Design the hollow body between a spray robot's elbow and forearm. Datum: on the forearm's roll axis x (wrist toward -x), 150 mm above the elbow axis, which runs along y. At y = 60 sits the elbow reducer: pilot Ø128, twelve M6 on a 143 mm circle, 1,000 N m at the peak. At x = -175 the forearm's housing joins, 204 x 172 mm, with Ø6 pins at y = ±92. Three 60 mm square motors, 48 mm off the roll axis, reach in to x = -42 with their sockets. A 90 mm motor, 170 long, has its flange at x = 92, y = 13, z = -19, its body toward -y, and drives the reducer by belt. A steel stop, its foot 80 x 36 x 14 mm, brings an estimated 55 kN along its length in a crash, at y = 67 and 103 mm from the elbow axis at x = -61, z = -67. The blow comes from a lug on the upper arm, which sweeps past the reducer's face from y = 62 outward, within 123 mm of the elbow axis. A mastering gauge, M6 x 15, looks out through that face at x = 93, z = -107. All motors need access. Dust and water jets; every kilogram loads the elbow. 400 a year.

Light weight and a closed shape with many inside bosses point to A356, sand-cast round one core and heat-treated to T6, with walls of about 7 mm. It is milled from five sides.

One opening serves all four motors. Its joint plane is slanted 35° to the roll axis, so it opens both toward -y and to the rear. Twelve M5 threads in a 17 mm rim hold a cover and its gasket.

The stop's foot is sunk 14 mm into a pocket, so the thrust goes into an end wall and does not shear the screws: 55,000 / (36 x 14) = 109 MPa. The blow lies 14 mm from the middle of that wall and tips the foot; the two far screws hold it down with 55,000 x 14 / 70 = 11,000 N, or 5.5 kN each, which M6 screws of class 10.9 bear. A pad inside ties the pocket to the reducer's ring and leaves a 13 mm floor for four M6 threads. The pocket's corners come near the alloy's yield, about 165 MPa in T6, in such a crash and must be inspected afterwards.

The elbow motor's plate rests on four bosses. The front face has eight M6 threads and reamed pin holes at y = ±92.

The part in build123d (millimetres):

```python
"""Arm housing."""

import functools
import math
from typing import NamedTuple
from build123d import *

OFFSET = 150


def facing(way, x=0, y=0, z=0):
    """The plane through a point that looks along an axis; its own x is the piece's x (y where it looks along x)."""
    normal = Vector(*[(way[1] == a) * (1 if way[0] == "+" else -1) for a in "XYZ"])
    return Plane((x, y, z), (0, 1, 0) if way[1] == "X" else (1, 0, 0), normal)


def polar(r, angle):
    return r * math.cos(math.radians(angle)), r * math.sin(math.radians(angle))


def ring(pcd, count, start=None):
    """Places on a bolt circle; they straddle the +x axis unless a start angle is given."""
    return [polar(pcd / 2, (180 / count if start is None else start) + 360 * k / count) for k in range(count)]


PITCH = {3: 0.5, 4: 0.7, 5: 0.8, 6: 1, 8: 1.25, 10: 1.5, 12: 1.75, 16: 2, 20: 2.5}
STOCK = 3  # on the machined faces of castings
CENTRE = ((0, 0),)


class Seat(NamedTuple):
    """A bore or spot face with a flat floor: depth below the plane, cleared to over above it, with a lead-in at the plane; keep is a spigot left standing."""
    plane: Plane
    d: float
    depth: float
    at: tuple = CENTRE
    lead: float = 0
    over: float = 0
    keep: float = 0

    def bodies(self):
        r, k = self.d / 2, self.keep / 2
        mouth = [(r, -self.lead), (r + self.lead, 0), (0, 0)] if self.lead else [(r, self.over), (k, self.over)]
        tool = turned([(k, -self.depth), (r, -self.depth), *mouth])
        return [self.plane.location * Pos(*p) * tool for p in self.at]


class Holes(NamedTuple):
    """Holes from a plane: "drill" or "ream" to depth, "tap" to depth with the pilot three pitches deeper, "nut" tapped right through."""
    plane: Plane
    at: tuple
    d: float
    depth: float
    kind: str = "drill"
    over: float = 0
    fine: float = 0

    @property
    def pitch(self):
        return self.fine or PITCH[self.d]

    @property
    def pilot(self):
        """The drill's diameter, and its depth at full diameter."""
        if self.kind in ("tap", "nut"):
            return round((self.d - self.pitch) * 10 + 0.1) / 10, self.depth + (3 if self.kind == "tap" else 2.5) * self.pitch
        return (self.d - 0.2, self.depth + 1) if self.kind == "ream" else (self.d, self.depth)

    def bodies(self):
        (d, deep), r = self.pilot, self.d / 2
        depth = self.depth + (2 * self.pitch if self.kind == "nut" else 0)
        step = [(d / 2, -depth), (r, -depth)] if d < self.d else []
        tool = turned([(0, -deep - d / 2 * math.tan(math.radians(20))), (d / 2, -deep), *step, (r, self.over), (0, self.over)])
        return [self.plane.location * Pos(*p) * tool for p in self.at]


class Flat(NamedTuple):
    """A milled face or pocket: all that lies above the plane within the corners, up to over."""
    plane: Plane
    corners: list
    over: float

    def bodies(self):
        return [prism(self.corners, 0, self.over, self.plane)]


class Notch(NamedTuple):
    """A mastering notch: a 90 degree groove along the plane's x."""
    plane: Plane
    length: float = 6
    depth: float = 1.5

    def bodies(self):
        half, r = self.length / 2, self.depth + 0.2
        groove = prism([(0, -self.depth), (r, 0.2), (-r, 0.2)], -half, half, Plane.YZ)
        return [self.plane.location * groove.fuse(*(turned([(0, -self.depth), (r, 0.2), (0, 0.2)], facing("+Z", x)) for x in (-half, half)))]


def machine(*cuts):
    """Takes the cuts out of the part that is being built: faces (a plane takes off all above it), flats, seats, holes, notches."""
    for cut in cuts:
        if isinstance(cut, Plane):
            split(bisect_by=cut, keep=Keep.BOTTOM)
    for kind in (Flat, Seat, Holes, Notch):
        tools = [body for cut in cuts if isinstance(cut, kind) for body in cut.bodies()]
        if tools:
            add(tools, mode=Mode.SUBTRACT)


def outline(corners, plane=Plane.XY, radius=0):
    """A sketch through corners (x, y) or (x, y, radius), each rounded to its radius."""
    spots, edges, ends = [Vector(*c[:2]) for c in corners], [], []
    for k, corner in enumerate(corners):
        r, here = corner[2] if len(corner) > 2 else radius, spots[k]
        back, on = (spots[k - 1] - here).normalized(), (spots[(k + 1) % len(spots)] - here).normalized()
        half = math.radians(back.get_angle(on)) / 2
        ends.append((here + back * r / math.tan(half), here + (back + on).normalized() * (r / math.sin(half) - r), here + on * r / math.tan(half)) if r else (here,))
    for k, arc in enumerate(ends):
        edges += [Edge.make_three_point_arc(*arc)] if len(arc) > 1 else []
        edges.append(Edge.make_line(arc[-1], ends[(k + 1) % len(ends)][0]))
    return plane * Face(Wire(edges))


def inset(corners, by):
    """The corners of an anticlockwise outline whose sides have moved in."""
    spots, out = [Vector(*c[:2]) for c in corners], []
    for k, corner in enumerate(corners):
        a, b = ((q - p).normalized().rotate(Axis.Z, 90) for p, q in ((spots[k - 1], spots[k]), (spots[k], spots[(k + 1) % len(spots)])))
        spot = spots[k] + (a + b) * by / (1 + a.dot(b))
        out.append((spot.X, spot.Y, *(max(r - math.copysign(1, a.cross(b).Z) * by, 2) if r else 0 for r in corner[2:])))
    return out


def oblong(x0, x1, y0, y1, r=0):
    return [(x0, y0, r), (x1, y0, r), (x1, y1, r), (x0, y1, r)]


def mirrored(half):
    """A whole outline from its +x half, which runs upward."""
    return half + [(-c[0], *c[1:]) for c in half[::-1] if c[0]]


def turned(profile, plane=Plane.XY):
    """A body revolved about the plane's normal from a profile of (r, z) or (r, z, fillet)."""
    with BuildPart() as body:
        revolve(outline(profile, Plane.XZ), Axis.Z)
    return plane * body.part.solid()


def rod(d, z0, z1, plane=Plane.XY):
    return Solid.make_cylinder(d / 2, z1 - z0, plane.offset(z0))


def prism(corners, z0, z1, plane=Plane.XY):
    return Solid.extrude(outline(corners, plane.offset(z0)), plane.z_dir * (z1 - z0))


def lofted(sketches, ruled=True):
    return Solid.make_loft([s.outer_wire() for s in sketches], ruled)


def drafted(corners, above, below=0, plane=Plane.XY, edge=0, draft=1.5):
    """An outline drawn up and down from its plane with draft, its far edges rounded."""
    with BuildPart() as body:
        for height in filter(None, (above, -below)):
            with BuildPart(mode=Mode.PRIVATE) as half:
                extrude(outline(corners), amount=abs(height), dir=(0, 0, 1), taper=draft)
                if edge:
                    fillet(half.faces().sort_by(Axis.Z)[-1].edges(), edge)
            add(half.part if height > 0 else half.part.mirror(Plane.XY))
    return plane * body.part.solid()


def gabled(body, plane, reach, stock=STOCK):
    """A body ended with stock over a face that stands square to the parting: drafted both ways from the plane's x axis."""
    ridge = plane.offset(stock + reach * math.tan(math.radians(1.2)))
    for way in (1, -1):
        body = body.split(Plane(ridge.location * Rot(1.2 * way, 0, 0)), Keep.BOTTOM)
    return body


def boss(d, z0, z1, plane, draft=5, edge=2):
    """A round cast boss, d across at z1 and wider toward z0."""
    return turned([(0, z0), (d / 2 + abs(z1 - z0) * math.tan(math.radians(draft)), z0), (d / 2, z1, edge), (0, z1)], plane)


def bosses(d, z0, z1, plane, spots, **shape):
    return [plane.location * Pos(*p) * boss(d, z0, z1, Plane.XY, **shape) for p in spots]


class Reducer(NamedTuple):
    """A hollow reducer: its flange seats on z = 0, the output looks up, the input hub down."""
    od: float
    flange: float
    sunk: float
    screws: tuple  # thread, bolt circle, count
    pilot: float
    depth: float
    nose: float
    nose_z: float
    out: float
    out_z: float
    out_screws: tuple
    bore: float
    hub: float
    hub_z: float
    hub_screws: tuple


def circle_of(screws):
    return ring(*screws[1:])


ELBOW_UNIT = Reducer(156, 14, 7, (6, 143, 12), 128, 8, 126, 46, 112, 52, (8, 92, 10), 42, 64, -19, (5, 53, 6))
A3_BELT_SPAN = 159.92
A3_BELT_ANGLE = 55
GAUGE_LENGTH = 15
A3_FOOT = oblong(-22, 14, -40, 40, 9)
A3_FOOT_T = 14
A3_FOOT_PLAY = 0.1
A3_FOOT_SCREWS = [(x, y) for x in (-12, 4) for y in (-30, 30)]


def swung(plane, angle, x=0):
    """The plane turned about its normal, and then moved along its own x."""
    return Plane(plane.location * Rot(0, 0, angle) * Pos(x, 0))


A3_SEAT_Y = 60
A3_STOP_R, ELBOW_LUG_ANGLE = 103, 35  # the stop's radius, and the degrees by which the upper arm's lug stands forward of that arm's centre line
BUTTRESS_R = 123
ARM_WALL, NOSE_X, SLANT = 7, -175, 35
NOSE = mirrored([(50, -86, 20), (91, -50, 14), (102, 0, 0), (91, 50, 14), (50, 86, 20)])
WAIST = [(50, -98, 20), (80, -54, 14), (97, 0, 0), (89, 50, 14), (50, 86, 20), (-50, 86, 20), (-91, 50, 14), (-102, 0, 0), (-90, -64, 14), (-50, -95, 20)]
BELLY = [(46, -128, 20), (58, -62, 14), (88, 0, 0), (85, 50, 14), (50, 86, 20), (-50, 86, 20), (-91, 53, 14), (-103, 0, 0), (-90, -106, 14), (-48, -122, 20)]
ARM_ROWS = [(NOSE_X - 7, NOSE), (-118, WAIST), (-70, BELLY)]
RIM_FACE = Plane((-32, -105, 0), (*polar(1, SLANT), 0), (*polar(1, SLANT - 90), 0))  # the cover's joint
RIM = [(262, -164, 22), (267, -100, 22), (270, 0, 0), (264, 55, 22), (225, 88, 22), (55, 90, 22), (8, 68, 22), (-8, 0, 0), (2, -122, 22), (90, -138, 22)]
LIP, LIP_DEEP = RIM[:5] + [(48, 89, 22), (-4, 64, 22), (-22, 0, 0), (-8, -120, 22), RIM[9]], 14
RIM_WIDTH = 17
ARM_REST = facing("-Y", y=-107.5)  # a flat on the lip to lie on in the mill
COVER_SCREWS = [(10, 32), (4, -16), (7.5, -60), (14, -105), (78, -126.5), (138, -136), (198, -143), (252, -140), (259, -50), (256, 40), (190, 77.5), (90, 78)]
KEEL_ROWS = [(70, 79, -OFFSET, -168, 190, -160), (4, 79, -OFFSET, -160, 124, -151), (-62, 40, -97, -120, 84, -112)]
A3_SEAT = facing("+Y", 0, A3_SEAT_Y, -OFFSET)
A3_STOP = swung(A3_SEAT, 198.5 + ELBOW_LUG_ANGLE, A3_STOP_R)
A3_POCKET = A3_STOP.offset(-A3_FOOT_T)
A3_STOP_PAD, A3_STOP_FLOOR = [(-62, -90, 10), (29, -90, 10), (29, 62, 16), (-37, 62, 16), (-37, -30, 30)], 13
A3_GAUGE = -swung(A3_SEAT.offset(-GAUGE_LENGTH), -25, A3_STOP_R)  # reached under the arm cover
A3_PLATE_T = 6
A3_MOTOR_SEAT = facing("-Y", polar(A3_BELT_SPAN, A3_BELT_ANGLE)[0], 13, polar(A3_BELT_SPAN, A3_BELT_ANGLE)[1] - OFFSET)
A3_PLATE_FACE = A3_MOTOR_SEAT.offset(-A3_PLATE_T)
A3_SLOTS = [(-28, -60), (34, -60), (34, 57), (-28, 57)]
NOSE_FACE = facing("-X", NOSE_X)  # its y points down
NOSE_SCREWS = [(s * y, z) for s in (1, -1) for y, z in ((88, 22), (88, -22), (62, 64), (42, -77))]
NOSE_PINS = [(92, 0), (-92, 0)]
LOAD_PAD, LOAD_PAD_FACE = oblong(-150, -62, -12, 48, 12), Plane((-108, 0, -113), z_dir=(-0.5, 0, -0.86))
LOAD_FACES = [facing("-Z", -135, -32, -94), facing("-Z", -82, -24, -125)]  # threads for added loads
ARM_EARTH = facing("-Y", 10, 40, 10)
ARM_CUTS = {"front": NOSE_FACE, "front threads": Holes(NOSE_FACE, NOSE_SCREWS, 6, 15, "tap"), "front pins": Holes(NOSE_FACE, NOSE_PINS, 6, 9, "ream"),
            "rim": RIM_FACE, "rim threads": Holes(RIM_FACE, COVER_SCREWS, 5, 9.5, "tap"),
            "A3 face": Seat(A3_SEAT, 2 * BUTTRESS_R, 0, over=18), "A3 pilot": Seat(A3_SEAT, ELBOW_UNIT.pilot, 18, lead=1), "A3 threads": Holes(A3_SEAT, circle_of(ELBOW_UNIT.screws), 6, 11, "tap"),
            "stop pocket": Flat(A3_POCKET, inset(A3_FOOT, -A3_FOOT_PLAY), A3_FOOT_T), "stop threads": Holes(A3_POCKET, A3_FOOT_SCREWS, 6, A3_STOP_FLOOR, "nut"),
            "gauge face": Seat(A3_GAUGE, 20, 0, over=STOCK + 1), "gauge thread": Holes(A3_GAUGE, CENTRE, 6, GAUGE_LENGTH, "nut"),
            "earth face": Seat(ARM_EARTH, 24, 0, over=STOCK + 1), "earth thread": Holes(ARM_EARTH, CENTRE, 5, 10, "tap"),
            "plate faces": Seat(A3_PLATE_FACE, 22, 0, A3_SLOTS, over=STOCK + 1), "plate threads": Holes(A3_PLATE_FACE, A3_SLOTS, 6, 14, "tap"),
            **{f"load face {k}": Seat(face, 10, 0, over=16) for k, face in enumerate(LOAD_FACES, 1)}, **{f"load thread {k}": Holes(face, CENTRE, 6, 8, "tap") for k, face in enumerate(LOAD_FACES, 1)}}


def keel(wall):
    """The lobe under the arm that holds the A3 reducer; its flat side leans for draft."""
    sections = []
    for y, r, z, front, back, heel in KEEL_ROWS:
        corners = [(front, -10, 0), (front, -80, 0), (-r - 24, z + 26, 50), (-r * 0.6, z - r, r * 0.97), (r * 0.6, z - r, r * 0.97), (r + 4, heel - 14, 24), (back, heel, 0), (back, -10, 0)]
        sections.append(outline(inset(corners, wall), facing("-Y", y=y + wall * 0.6)))
    side = Plane((0, A3_SEAT_Y + STOCK - 1.6 * wall, -OFFSET - 80), z_dir=(0, 1, -0.02))
    heel = Plane((84, A3_SEAT_Y + STOCK - 1.3 * wall, -OFFSET - 80), z_dir=(0.2, 1, -0.02))
    return lofted(sections).split(side, Keep.BOTTOM).split(heel, Keep.BOTTOM).split(RIM_FACE.offset(-3 - 2 * wall), Keep.BOTTOM)


@functools.cache
def arm_casting():
    with BuildPart() as skin:
        shell = lofted([*(outline(row, facing("+X", x)) for x, row in ARM_ROWS), outline(LIP, RIM_FACE.offset(-LIP_DEEP)), outline(RIM, RIM_FACE.offset(-2)), outline(RIM, RIM_FACE.offset(8))])
        add(gabled(gabled(gabled(shell, RIM_FACE, 164), NOSE_FACE, 86), ARM_REST, 0, 0))
        add(keel(0))
        add(drafted(LOAD_PAD, 70, plane=facing("-Z", z=-80), draft=3).split(LOAD_PAD_FACE, Keep.BOTTOM))
    with BuildPart() as room:
        loft([*(outline(inset(row, ARM_WALL), facing("+X", x)) for x, row in ARM_ROWS), outline(inset(LIP, 11), RIM_FACE.offset(-LIP_DEEP))], ruled=True)
        add(keel(ARM_WALL + 1))
        add(gabled(prism(inset(RIM, RIM_WIDTH), -LIP_DEEP - 1, 50, RIM_FACE), RIM_FACE, 164, 40))
        add([rod(170, -17, 30, A3_SEAT), rod(2 * (BUTTRESS_R + ARM_WALL), -8, 30, A3_SEAT)], mode=Mode.SUBTRACT)
        add(drafted(A3_STOP_PAD, 0, 30 + A3_FOOT_T + A3_STOP_FLOOR, A3_STOP.offset(30), edge=4), mode=Mode.SUBTRACT)
        add([boss(16, -45, STOCK, face, draft=2) for face in (A3_GAUGE, ARM_EARTH)], mode=Mode.SUBTRACT)
        add(rod(ELBOW_UNIT.pilot - 2 * STOCK, -30, -4, A3_SEAT))
        add(bosses(16, -50, STOCK, A3_PLATE_FACE, A3_SLOTS, draft=2), mode=Mode.SUBTRACT)
        add(bosses(15, -10, 22, facing("+X", NOSE_X), [(y, -z) for y, z in NOSE_SCREWS + NOSE_PINS], draft=0, edge=4), mode=Mode.SUBTRACT)
        add([boss(16, -10, 15, -face) for face in LOAD_FACES], mode=Mode.SUBTRACT)
    return skin.part, room.part


casting = arm_casting()
cuts = ARM_CUTS

skin, room = casting
with BuildPart() as piece:
    add(skin)
    add(room, mode=Mode.SUBTRACT)
    machine(*cuts.values())

result = piece.part
```
